In our dispenser a tower rides up and down on one ball carriage, and we need the piece that joins the two and ends the downward travel after 58 mm, 300 a year. Measured from the lead screw's axis and the underside of the tower's floor, the carriage's face lies 34 mm to the left, with M3 threads 12.5 and 27.5 mm down and 10 mm to front and rear; the 5 mm floor has 2.9 mm holes 31.5 mm to the left, also 10 mm to front and rear, and with the tower raised the machine's base is 106 mm down. The tower lands with its weight of 9 N, a jam at the top stop puts 2.1 N m on the joint with the floor, tilting the tower front to rear, and the motor's mount begins 21 mm left of the axis.

One flat bar does both jobs. It is screwed to the carriage, carries the floor on its upper end, and its lower end is the stop: 106 - 58 = 48 mm long, it meets the base exactly at the end of the travel. Only the tower's weight lands there, 9 N on 150 mm², so it needs no buffer.

The bar is 30 mm wide, which takes the holes at 10 mm to each side with material to spare. The tilting moment pulls on one of the two floor screws, which are 20 mm apart: 2.1 N m / 20 mm = 105 N, easy for M2.5 with 5 mm of thread.

At 5 mm thick those threads keep 1.25 mm of wall on each side. With 3 mm screw heads on its face the bar takes 8 of the 13 mm before the motor's mount.

It is milled from 6061, because the carriage face must be flat and the upper end square to it. Inside the housing it stays uncoated.

The model, in build123d:

```python
"""Tower leg. Its origin lies on the carriage's face, 34 mm left of the lead screw's axis, level with the underside of the tower's floor; x runs to the right, y to the rear and z up."""

from build123d import *

PLATE_T = 9
BASE_Z = 3
FLOOR_Z = BASE_Z + PLATE_T
STROKE = 58
TOWER_W = 68
TOWER_Z = 118
TOWER_T = 5
LEAD_Y = 62
CARRIAGE_Z, CARRIAGE_HOLES = 98, [(x, y) for x in (-7.5, 7.5) for y in (-10, 10)]
LEG_X, LEG_W = -TOWER_W / 2, 30
LEG_SCREWS = [(LEG_X + TOWER_T / 2, LEAD_Y + y) for y in (-10, 10)]
PITCH = {2: 0.4, 2.5: 0.45, 3: 0.5, 4: 0.7, 5: 0.8, 16: 1}
CLEAR = {2: 2.4, 2.5: 2.9, 3: 3.4, 4: 4.5}
FACING = {"+z": Rot(), "-z": Rot(X=180), "+x": Rot(Y=90), "-x": Rot(Y=-90), "+y": Rot(X=-90), "-y": Rot(X=90)}


def at(points, z=0, facing="+z"):
    """Places at plan points and one height, or at points in space, with their z axis facing one way."""
    return [Pos(*(*p, z)[:3]) * FACING[facing] for p in points]


def about(centre, points):
    return [(centre[0] + x, centre[1] + y) for x, y in points]


def tapped(d, depth):
    """A blind thread over its pilot hole."""
    CounterBoreHole((d - PITCH[d]) / 2, d / 2, depth, depth + 2 * PITCH[d])


with BuildPart() as leg:
    Box(TOWER_T, LEG_W, TOWER_Z - STROKE - FLOOR_Z, align=(Align.MIN, Align.CENTER, Align.MAX))
    with Locations(at([(0, y, CARRIAGE_Z - TOWER_Z + z) for z, y in CARRIAGE_HOLES], facing="+x")):
        Hole(CLEAR[3] / 2)
    with Locations(about((-LEG_X, -LEAD_Y), LEG_SCREWS)):
        tapped(2.5, 6.5)

result = leg.part
```
